- Carries a steering gearmotor and lets its belt be tightened.
- Datum: the steering axis, with y toward the motor.
- Motor: stands on top with its shaft down at y = 128.6, with a 16 mm pilot and four M4 at x = ±16, y = 93.6 and 141.6. It weighs 0.76 kg.
- Seats: four machined pads 15 across, threaded M6, at x = ±41, y = 100 and 140.
- The motor must shift by 2.5 either way along y. Two adjusters at x = ±39 push against the edge facing the axis, which is at y = 84 in mid-position.
- Belt: pulls with 480 N toward the axis, 19 below the pads.
- Room: x = ±49, between housing walls.
- 1200 a year, in a closed, dry housing.

A flat plate does all of this, so it is 3 mm 5052, cut by laser and tumbled.

The belt pulls 20 mm below the plate's middle, so it tilts the motor with 480 x 20 = 9.6 N m. About 6.9 N m of that bends the plate across the pilot hole, where 81 mm of width is left: 57 MPa, before the gearbox bolted to it helps.

It measures 97 x 65, nearly the full width between the walls, so the edge at y = 84 is long and straight for both adjusters to push squarely. The four slots are 6.6 wide with 5 mm between their end centres, and run along the belt. The motor can come in close for the belt to go on, then be pushed back and clamped. The pilot hole is 16.3, and only the M4 holes beside it have to match the gearbox.

The model, in build123d:

```python
"""Motor plate. Its slots set the belt's tension."""

from build123d import *

SHEET = 3
PAD_X = 41
PAD_YS = (100, 140)
BRIDGE_X = 48.5
MOTOR_Y = 128.58  # the centre distance of this belt
MOTOR_PILOT = 16
GEARBOX_SCREWS = [(x, y) for x in (-16, 16) for y in (-35, 13)]
MOTOR_PLATE_YS, MOTOR_SLOT = (84, 149), 5
CLEAR = {3: 3.4, 4: 4.5, 5: 5.5, 6: 6.6, 8: 9}
SIDES = (-1, 1)

with BuildPart() as plate:
    with BuildSketch():
        with Locations((0, sum(MOTOR_PLATE_YS) / 2)):
            RectangleRounded(2 * BRIDGE_X, MOTOR_PLATE_YS[1] - MOTOR_PLATE_YS[0], 4)
        with Locations(*[(side * PAD_X, y) for side in SIDES for y in PAD_YS]):
            SlotCenterToCenter(MOTOR_SLOT, CLEAR[6], rotation=90, mode=Mode.SUBTRACT)
        with Locations((0, MOTOR_Y)):
            Circle(MOTOR_PILOT / 2 + 0.15, mode=Mode.SUBTRACT)
            with Locations(*GEARBOX_SCREWS):
                Circle(CLEAR[4] / 2, mode=Mode.SUBTRACT)
    extrude(amount=SHEET)

result = plate.part
```
